Behind a motor's rear shield, an encoder and its wiring need a splash-proof cover. Distances run back from the shield's rear face, whose outline is a cross of two 61 × 40 mm bars. The encoder is 40 mm across; its plug ends at 27.8 mm and its wires loop out to about 35 mm. A 1 mm rubber gasket lies on the face and must work at 0.8 mm. There are four M3 threads, 6.5 mm deep, on a 60 mm circle at 60° from horizontal and every 90°. A cable box with an 18.5 × 24.2 mm foot stands on top from 18.5 mm, centred 5.5 mm to one side. Its two 2.2 mm thread-forming screws reach 6.2 mm down, 4.5 and 12.7 mm behind its front edge and 7.8 mm either side of its centre. A plug of 5 × 3 mm section must pass between box and cover. It runs near 100 °C; 20,000 a year.

Moulded PA6-GF30 stands the heat and gives all the seats in one shot, with a slide for the holes in the top. Walls are 2 mm.

The screws pass through four pillars whose feet stand on the shield, so the gasket is always squeezed to 0.8 mm however hard the screws are turned. The pillars' outer ends are sunk 4.5 mm. That hides the heads and lets stock M3 × 40 screws, with 0.5 mm washers under their heads, reach 6 mm into the shield.

The open end laps 1.5 mm over the shield's edge. The rim is 1.5 mm proud there, because the lap would otherwise leave almost no wall.

Under the box the top is level, with a 10 × 7 mm window for the plug. Two inside ribs give its screws blind pilots 7 mm deep, where the wall alone offers 2 mm.

The part in CadQuery (millimetres):

```python
"""Encoder cover. z = 0 is its open end, 1.5 mm in front of the shield's rear face; z runs back and y up."""

from math import cos, radians, sin, tan
import cadquery as cq

FRAME, LOBE, LOBE_R, RELIEF_R = 61, 40, 2, 4
CORE_DRAFT = 2
MOULD_DRAFT = 0.75
PIN_DRAFT = 0.5
MOULD_FILLET = 0.5  # inside corners of the mouldings
REAR_X = 89.5
REAR_T = 6.5
REAR_FACE_X = REAR_X + REAR_T
COVER_X, COVER_END_X = 94.5, 134
COVER_L = COVER_END_X - COVER_X
RIM_L, RIM_PROUD, RIM_R, RIM_BLEND, COVER_PROUD, COVER_EDGE_R = 3.5, 1.5, 0.7, 0.5, 0.2, 0.7
COVER_WALL, SKIRT_PLAY = 2, 0.15
COVER_CIRCLE = 60
COVER_ANGLE = 60
NOTCH_DEPTH, NOTCH_ROOM = 4.5, 3.5
PILLAR_ROOM, STOP_ROOM, PILLAR_HOLE = 4.8, 2.7, 3.7  # the cover screws pass through pillars that stand on the shield
GASKET_FITTED = 0.8
COVER_RIB_W, COVER_RIB_H, COVER_RIB_PAST, TAPPING_PILOT, TAPPING_DEPTH = 5.4, 9, 3, 1.85, 7  # blind
WINDOW_L, WINDOW_W, WINDOW_R, WINDOW_AT = 10, 7, 2, (10.2, 0.3)  # under the encoder box; the wired board plug passes it endwise
BOX_L = 17
BOX_W = 23
FOOT_SIDE = 0.6
FOOT_REAR = 1.5
ENCODER_BOX_X = 114.5
ENCODER_BOX_Y = -5.5
ENCODER_SCREWS = ((4.5, 7.8), (12.7, -7.8))


def polar(radius, angle):
    return radius * cos(radians(angle)), radius * sin(radians(angle))


def frame_section(z, grow=0.0):
    """The cross-shaped section at height z, grown all round."""
    end, side = FRAME / 2 + grow, LOBE / 2 + grow
    relief = LOBE / 2 + RELIEF_R
    r = max(LOBE_R + grow, 1)
    quarter = [(end, side - r), (end - r, side), (relief, side), (side, relief), (side, end - r), (side - r, end)]
    section = cq.Workplane("XY", origin=(0, 0, z)).moveTo(end, r - side)
    for c, s in ((1, 0), (0, 1), (-1, 0), (0, -1)):
        points = [(c * x - s * y, s * x + c * y) for x, y in quarter]
        for start, stop in zip(points[::2], points[1::2]):
            section = section.lineTo(*start).tangentArcPoint(stop, relative=False)
    return section.close()


def drafted_pin(d, z0, z1, draft=MOULD_DRAFT):
    """A core pin of diameter d at z0 that narrows toward z1."""
    end_d = d - 2 * abs(z1 - z0) * tan(radians(draft))
    return (
        cq.Workplane("XZ")
        .polyline([(0, z0), (d / 2, z0), (end_d / 2, z1), (0, z1)])
        .close()
        .revolve(360, (0, 0), (0, 1))
        .val()
    )


def pillar_pins(z0, z1):
    """The core pins of the four cover screws' holes."""
    pin = drafted_pin(PILLAR_HOLE, z0, z1, PIN_DRAFT)
    return (
        cq.Workplane("XY")
        .polarArray(COVER_CIRCLE / 2, COVER_ANGLE, 360, 4)
        .eachpoint(lambda loc: pin.moved(loc), True)
    )


SKIRT_L = REAR_FACE_X + GASKET_FITTED - COVER_X
COVER_PAD = cq.Plane(
    origin=(ENCODER_BOX_Y, FRAME / 2, ENCODER_BOX_X - COVER_X), xDir=(0, 0, 1), normal=(0, 1, 0)
)


def notch_section(z, room):
    """That much room round the four cover screws, open toward the corners of their lobes."""
    x, y = polar(COVER_CIRCLE / 2, COVER_ANGLE)
    x, y = x - room + LOBE / 4, y - room + LOBE / 4
    notches = (
        cq.Sketch()
        .push([(x, y), (-y, x), (-x, -y), (y, -x)])
        .rect(LOBE / 2, LOBE / 2)
        .reset()
        .vertices()
        .fillet(room - 0.5)
    )
    return cq.Workplane("XY", origin=(0, 0, z)).placeSketch(notches)


def cover_room():
    """All that the core forms inside the cover."""
    top = COVER_L - COVER_WALL
    room = (
        frame_section(SKIRT_L, COVER_PROUD - COVER_WALL)
        .extrude(top - SKIRT_L, taper=MOULD_DRAFT)
        .faces(">Z")
        .edges()
        .fillet(MOULD_FILLET)
        .cut(notch_section(top, NOTCH_ROOM + COVER_WALL).extrude(-NOTCH_DEPTH, taper=CORE_DRAFT))
        .cut(notch_section(top, PILLAR_ROOM).extrude(SKIRT_L - top, taper=MOULD_DRAFT))
    )
    # ribs that take the encoder box's screws
    rib = cq.Sketch().rect(COVER_RIB_W, 2 * COVER_RIB_H).vertices().fillet(1)
    for x, y in ENCODER_SCREWS:
        room = room.cut(
            cq.Workplane("XY", origin=(ENCODER_BOX_Y + y, FRAME / 2, top))
            .placeSketch(rib)
            .extrude(COVER_PAD.origin.z + x - COVER_RIB_PAST - top, taper=MOULD_DRAFT)
        )
    room = room.union(frame_section(0, SKIRT_PLAY).extrude(SKIRT_L, taper=MOULD_DRAFT))
    # the pillars' feet, which set the gasket's squeeze, and this half of their holes
    room = room.cut(notch_section(SKIRT_L, STOP_ROOM).extrude(-GASKET_FITTED))
    return room.union(pillar_pins(SKIRT_L - GASKET_FITTED, COVER_L / 2))


def cover_top_holes():
    """The wire window and the two screw pilots, which a slide forms."""
    window = cq.Sketch().rect(WINDOW_L, WINDOW_W).vertices().fillet(WINDOW_R)
    pilot = drafted_pin(TAPPING_PILOT, 0, -TAPPING_DEPTH)
    pins = (
        cq.Workplane("XY", origin=(*WINDOW_AT, 0))
        .placeSketch(window)
        .extrude(-COVER_WALL - 1, taper=CORE_DRAFT)
    )
    for x, y in ENCODER_SCREWS:
        pins = pins.union(cq.Workplane(obj=pilot.translate(cq.Vector(x, y, 0))))
    return cq.Workplane(obj=pins.val().moved(cq.Location(COVER_PAD)))


cover = (
    frame_section(RIM_L, COVER_PROUD)
    .extrude(COVER_L - RIM_L, taper=MOULD_DRAFT)
    .faces(">Z")
    .edges()
    .fillet(COVER_EDGE_R)
)
rim = frame_section(0, RIM_PROUD).extrude(RIM_L, taper=MOULD_DRAFT).faces(">Z").edges().fillet(RIM_R)
cover = cover.union(rim)
rim_top = cover.faces("|Z").faces(">Z[1]").val()
cover = cover.newObject(rim_top.innerWires()[0].Edges()).fillet(RIM_BLEND)
# level seat for the encoder box
seat = (
    cq.Workplane(COVER_PAD)
    .center((BOX_L + FOOT_REAR) / 2, 0)
    .rect(BOX_L + FOOT_REAR, BOX_W + 2 * FOOT_SIDE)
    .extrude(-1)
)
cover = (
    cover.union(seat)
    .cut(notch_section(COVER_L, NOTCH_ROOM).extrude(-NOTCH_DEPTH, taper=CORE_DRAFT))
    .cut(cover_room())
    .cut(cover_top_holes())
    .cut(pillar_pins(COVER_L - NOTCH_DEPTH, COVER_L / 2))
)

result = cover
```
